Between rod and piston in a 12 mm air cylinder sits a small carrier for three rings. Datum: the rod's shoulder, z towards the piston.
- Rod: 5.96 mm shoulder at z0, 4 mm spigot passing through. The piston's flat face, at z9.5, clamps the carrier against the shoulder with about 1,250 N.
- Bumper: urethane ring 10.5 mm across, its back at z1.9, facing the rod. Its hole is 6.3 mm through a 1 mm lip, then 7.2 mm. It must snap on and stay.
- Bearing ring: 11.9 outside, 10 bore, 3 long.
- Ring magnet: 11 outside, 6 bore, 3 thick, brittle, next to the piston. Its field must reach switches outside the cylinder.
- 2,400 a year; 5 to 60 °C.

The field must get out to the switches, and a steel carrier would short it, so this part is aluminium 6061-T6. It is turned, with the bore and both ring seats cut in one chucking so that they run true.

A flange of 11.6 mm clears the cylinder and backs both the bumper and the bearing ring. Behind it come a 9.95 mm seat for the bearing ring and a 5.85 mm seat for the magnet. Each is 3.2 mm long for a 3 mm ring, so the piston clamps the carrier and never squeezes the magnet. The magnet in turn keeps the bearing ring on.

The clamp load is hardest on the end faces, which keep about 10 mm² inside their chamfers: 1,250 N makes 125 MPa there, well under the alloy's yield of some 275 MPa.

In front, a stud with a 6.2 mm neck and a 7 mm collar holds the bumper by its lip.

The part in build123d (millimetres):

```python
"""Magnet carrier. Its origin is the flange's front face, the brief's z1.9, and its z points the other way, towards the rod; the stud on it holds the front bumper and bears on the rod's shoulder."""

from build123d import *

NICK = 0.1  # chamfer at the end of the magnet's seat
LEAD_IN = 0.3
STUD_H, STUD_NECK_L, STUD_BARB = 1.9, 1.1, 0.4
BUMPER_STUD_D = 6.2
CARRIER_D, CARRIER_FLANGE, CARRIER_BORE, CARRIER_STEP = 11.6, 1.2, 4.1, 3.2
CARRIER_L = CARRIER_FLANGE + 2 * CARRIER_STEP
WEAR_SEAT_D = 9.95
MAGNET_SEAT_D = 5.85
UP, DOWN = (Align.CENTER, Align.CENTER, Align.MIN), (Align.CENTER, Align.CENTER, Align.MAX)


def pocket(d, depth, mouth=0.0):
    """A flat-bottomed hole at each current location, with a countersunk mouth."""
    Cylinder(d / 2, depth, align=DOWN, mode=Mode.SUBTRACT)
    if mouth:
        Cone(d / 2, d / 2 + mouth, mouth, align=DOWN, mode=Mode.SUBTRACT)


def rim(piece, z, d):
    """The circular edge of that diameter at that height."""
    return piece.edges().filter_by(GeomType.CIRCLE).filter_by(lambda e: abs(e.arc_center.Z - z) < 1e-4 and abs(2 * e.radius - d) < 1e-4)


def stud(neck_d):
    """What a pad snaps over: a neck, and a collar with a lead-in; it stands on z = 0."""
    collar_d = neck_d + 2 * STUD_BARB
    with BuildPart(mode=Mode.PRIVATE) as blank:
        Cylinder(neck_d / 2, STUD_NECK_L, align=UP)
        with Locations((0, 0, STUD_NECK_L)):
            Cylinder(collar_d / 2, STUD_H - STUD_NECK_L, align=UP)
        chamfer(rim(blank, STUD_H, collar_d), STUD_BARB)
    return blank.part


with BuildPart() as carrier:
    Cylinder(CARRIER_D / 2, CARRIER_FLANGE, align=DOWN)
    Cylinder(WEAR_SEAT_D / 2, CARRIER_FLANGE + CARRIER_STEP, align=DOWN)
    Cylinder(MAGNET_SEAT_D / 2, CARRIER_L, align=DOWN)
    chamfer(rim(carrier, 0, CARRIER_D) + rim(carrier, -CARRIER_FLANGE - CARRIER_STEP, WEAR_SEAT_D), LEAD_IN)
    chamfer(rim(carrier, -CARRIER_L, MAGNET_SEAT_D), NICK)
    add(stud(BUMPER_STUD_D))
    with Locations((0, 0, STUD_H)):
        pocket(CARRIER_BORE, STUD_H + CARRIER_L, LEAD_IN)

result = carrier.part
```
